- Closes the gap behind the column in a robot's base covers, and carries the power and stop buttons.
- Datum: floor under the middle of the drive axle; x across, y rearward, z up.
- Column: 140 × 75 mm, corners R16, back face at y = 10.
- Shell: slot 197 mm wide from y = 1.5 to the rear; lower edge z = 40; rear face y = 77 there, leaning in 2.6°.
- Lid: slot 141 mm wide; underside z = 191.4, top z = 200.9.
- Two 8 mm hexagon posts at (±83, 20), tops at z = 173, tapped M4.
- Buttons: M12, thread 12 mm long, at (0, 30) and (0, 52).
- A tail wheel 18 mm wide passes through the rear face and rises to z = 91; its fork, up to 31 mm each side of the middle, rises to z = 66.
- A slap on the stop button: 50 N.
- Wiped daily; 100 a year.

This piece has to continue two covers, wrap a column and reach down round two posts. At 100 a year no mould pays for that, so I print it in PETG on its top face, with support under the wings.

The lower part fills the shell's slot with 0.5 mm each side. The wings end 0.5 mm under the lid, and the 140 mm wide crown rises through the lid's slot to lie flush with its top. The M4 screws sit in the wings, so the lid hides them.

Sleeves of 9.8 mm bore run down the posts to z = 84, tied to the rear wall by 3 mm ribs, and steady the cap against a sideways knock.

Under the buttons the roof is 3.4 mm, thin enough for their nuts. A 50 N slap on a 46 mm square of it, less a button hole, gives about 9 MPa. The rear has an arch 26 mm wide up to z = 94 for the wheel, and a notch 66 mm wide up to z = 68 for the fork.

The part in build123d (millimetres):

```python
"""Rear cap. Closes the slots of lid and shell behind the column, and carries the buttons; z = 0 is the skirt's edge."""

from build123d import *

CUT = Mode.SUBTRACT
SIDES = (1, -1)
CLEAR = {2: 2.4, 3: 3.4, 4: 4.5, 5: 5.5, 6: 6.6, 8: 9.0}


def both(points):
    """The points and their mirror images across the middle plane."""
    return [(s * x, y) for x, y in points for s in SIDES]


base_front, base_rear, base_half = -380, 77, 170
side_bow, front_bow, rear_bow, base_r = 12, 14, 9, 70
skirt_z = 40
shell_wall = 3.4
shell_draft = 2.6
tail_notch_w, tail_notch_z, ear_notch_w, ear_notch_z = 26, 94, 66, 68  # with room for the anti-tip wheel to rise
cap_posts = both([(83, 20)])
shell_post_h, lid_post_h = 140, 15
lid_inset, lid_t, lid_edge_r = 2, 9.53, 6
seam = 0.5
rear_cap_half, rear_cap_y = 98, 2
cap_floor, cap_sleeve, cap_sleeve_z, cap_rib = 4, (14, 9.8), 84, 3
button_d, buttons = 12, [(0, 30), (0, 52)]
chassis_top = 33
column_w = 140
column_d = 75
column_r = 16
column_y = -27.5
shell_top = chassis_top + shell_post_h + shell_wall
lid_z = shell_top + lid_post_h
column_back = column_y + column_d / 2


def base_plan(inset=0):
    """The base from above: four bowed sides and round corners."""
    length, width = base_rear - rear_bow - base_front - front_bow, 2 * (base_half - side_bow)
    front_r, rear_r, side_r = (chord**2 / (8 * bow) + bow / 2 for chord, bow in ((width, front_bow), (width, rear_bow), (length, side_bow)))
    middle = base_front + front_bow + length / 2
    with BuildSketch() as plan:
        with Locations(Pos(0, base_front + front_r) * Rot(0, 0, 90)):
            Circle(front_r - inset)
        for x, y, r, seam_at in ((0, base_rear - rear_r, rear_r, 270), (base_half - side_r, middle, side_r, 180), (side_r - base_half, middle, side_r, 0)):
            with Locations(Pos(x, y) * Rot(0, 0, seam_at)):
                Circle(r - inset, mode=Mode.INTERSECT)
        fillet(plan.vertices(), base_r - inset)
    return plan.sketch


def column_outline(more=0, y=0):
    with BuildSketch() as outline:
        with Locations((0, y)):
            RectangleRounded(column_w + 2 * more, column_d + 2 * more, column_r + more)
    return outline.sketch


def panel(size, r, holes=(), d=0, at=(0, 0)):
    """A rectangle with round corners and holes."""
    with BuildSketch() as outline:
        with Locations(at):
            RectangleRounded(*size, r)
        if holes:
            with Locations(*holes):
                Circle(d / 2, mode=CUT)
    return outline.sketch


def between(width, y0, y1, r):
    return panel((width, y1 - y0), r, at=(0, (y0 + y1) / 2))


def dots(points, d, plane=Plane.XY):
    with BuildSketch(plane) as circles:
        with Locations(*points):
            Circle(d / 2)
    return circles.sketch


def level(z):
    return Plane.XY.offset(z)


def shell_arch(y, width, top):
    """An opening with a round top, seen from the side or from behind; z = 0 is the skirt's edge."""
    with BuildSketch() as arch:
        with Locations((y, 0)):
            SlotOverall(2 * (top - skirt_z), width, rotation=90)
    return arch.sketch


under, wings, top = shell_top - shell_wall - skirt_z, lid_z - seam - skirt_z, lid_z + lid_t - skirt_z
sleeves = level(cap_sleeve_z - skirt_z)
with BuildPart() as crown:
    extrude(level(wings) * base_plan(lid_inset), amount=top - wings)
    fillet(crown.edges().group_by(Axis.Z)[-1], lid_edge_r)
    extrude(between(column_w, rear_cap_y, base_rear + 10, 0.5), amount=top, mode=Mode.INTERSECT)
with BuildPart() as cap:
    extrude(base_plan(shell_wall), amount=under, taper=shell_draft)
    extrude(dots(cap_posts, cap_sleeve[0], sleeves), amount=under, mode=CUT)
    for x, y in cap_posts:
        extrude(sleeves * panel((cap_rib, base_rear), 1, at=(x, y + base_rear / 2)), amount=under, mode=CUT)
    room = cap.part
    extrude(base_plan(), amount=wings, taper=shell_draft, mode=Mode.REPLACE)
    add(room, mode=CUT)
    extrude(between(2 * rear_cap_half, rear_cap_y, base_rear + 10, 6), amount=top, mode=Mode.INTERSECT)
    add(crown.part)
    extrude(column_outline(seam, column_y), amount=top, mode=CUT)
    extrude(level(under) * between(120, column_back + 6, base_rear - 15, 8), amount=top - shell_wall - under, mode=CUT)
    extrude(dots(buttons, button_d + 0.5, level(under)), amount=top, mode=CUT)
    extrude(dots(cap_posts, cap_sleeve[1]), amount=under, mode=CUT)
    extrude(dots(cap_posts, CLEAR[4]), amount=top, mode=CUT)
    extrude(dots(cap_posts, 8.5, level(under + cap_floor)), amount=top, mode=CUT)
    for notch in (shell_arch(0, tail_notch_w, tail_notch_z), panel((ear_notch_w, 2 * (ear_notch_z - skirt_z)), 4)):
        extrude(Plane.XZ * notch, amount=base_half, dir=(0, 1, 0), mode=CUT)

result = cap.part
```
